We need 200 arms a year for a 210 mm racing quadcopter, plus spares. One shape must serve all four corners, so two will lie turned over.

Take x along the arm from the craft's centre.
- Two plates clamp it from the root to x = 37, with M3 bolts at x = 11 and 30 and a board-stack screw at (21.4, 2.6).
- Two 2.5 mm steel dowels sit tight in the arm at (5.8, 0) and (26, −3.4).
- The four arms meet at the centre, each 38° from the craft's cross axis.
- The motor is at x = 105. Its M3 threads lie in opposite pairs 16 and 19 mm apart, at 45° to the arm. Its shaft clip needs a 7 mm hole.
- A guard with a 32 mm bore surrounds the motor end, open toward the root.
- A 13.5 mm wide circuit board lies on top from x = 40 to 72.

The motor lifts with 9.5 N. Crashes are routine, so a spare must be cheap.

At full thrust the moment at the outer bolt hole is at most 9.5 × 75 = 713 N mm. I choose phenolic laminate, milled from sheet: it is cheap to replace and doesn't conduct under the circuit board. A 14 mm width carries the board, and 4 mm of thickness keeps the stress across that hole to 25 MPa. The tip still rises about 2 mm at a modulus near 7 GPa. Carbon laminate would be stiffer, at a higher price per crash.

The root is cut to a right-angled point, so four arms butt in a cross with a small gap. The motor pad is 30 mm across, which leaves 1 mm inside the guard, and 10 mm radii blend it into the arm.

Slots on the diagonals take both screw spacings whichever way up the arm lies. The dowel holes are 2.48 mm for a press fit, with a lead-in on one face. The bolt holes are 3.2 mm, as the bolts only clamp.

The model, in CadQuery:

```python
"""Arm. Along x from the craft's centre. The four roots butt in a cross; two arms lie turned over."""

import math
import cadquery as cq

M3_CLEAR = 3.2
DOWEL_PRESS = 2.48
LEAD_IN = 0.3  # on one face of the dowel holes
DIAGONAL = 210
REACH = DIAGONAL / 2
ARM_ANGLE = 38  # from the cross axis
STACK = 30.5  # the standard flight controller hole square
ARM_T = 4
ARM_W, ARM_ROOT_GAP, ARM_ROOT_R, PAD_R, NECK_R = 14, 0.3, 2, 15, 10
ARM_BOLTS = (11, 30)  # along the arm
ARM_DOWELS = ((5.8, 0), (26, -3.4))  # along and across; their play in the plates moves a motor by 0.1, of the 2.3 between the propellers
MOTOR_PAIRS, MOTOR_CROSS, CLIP_HOLE = (16, 19), 45, 7  # the standard 16 x 19 motor foot


def polar(radius, angle):
    return radius * math.cos(math.radians(angle)), radius * math.sin(math.radians(angle))


ARM_STACK_HOLE = polar(STACK / math.sqrt(2), 45 - ARM_ANGLE)

half, slope = ARM_W / 2, math.tan(math.radians(ARM_ANGLE))
pad = cq.Workplane("XY").center(REACH, 0).circle(PAD_R).extrude(ARM_T / 2, both=True)
arm = (
    cq.Workplane("XY")
    .polyline([
        (ARM_ROOT_GAP, 0),
        (ARM_ROOT_GAP + half / slope, -half),
        (REACH, -half),
        (REACH, half),
        (ARM_ROOT_GAP + half * slope, half),
    ])
    .close()
    .extrude(ARM_T / 2, both=True)
    .edges("|Z")
    .filter(lambda e: e.Center().x < REACH / 2)
    .fillet(ARM_ROOT_R)
    .union(pad)
    .edges("|Z")
    .filter(lambda e: REACH - PAD_R < e.Center().x < REACH)
    .fillet(NECK_R)
)
arm = (
    arm.faces(">Z")
    .workplane(origin=(0, 0, 0))
    .pushPoints([ARM_STACK_HOLE, *((u, 0) for u in ARM_BOLTS)])
    .hole(M3_CLEAR)
    .pushPoints(ARM_DOWELS)
    .cskHole(DOWEL_PRESS, DOWEL_PRESS + 2 * LEAD_IN, 90)
    .pushPoints([(REACH, 0)])
    .hole(CLIP_HOLE)
    .center(REACH, 0)
    .polarArray(sum(MOTOR_PAIRS) / 4, MOTOR_CROSS, 360, 4)
    .slot2D((MOTOR_PAIRS[1] - MOTOR_PAIRS[0]) / 2 + M3_CLEAR, M3_CLEAR)
    .cutThruAll()
)

result = arm
```
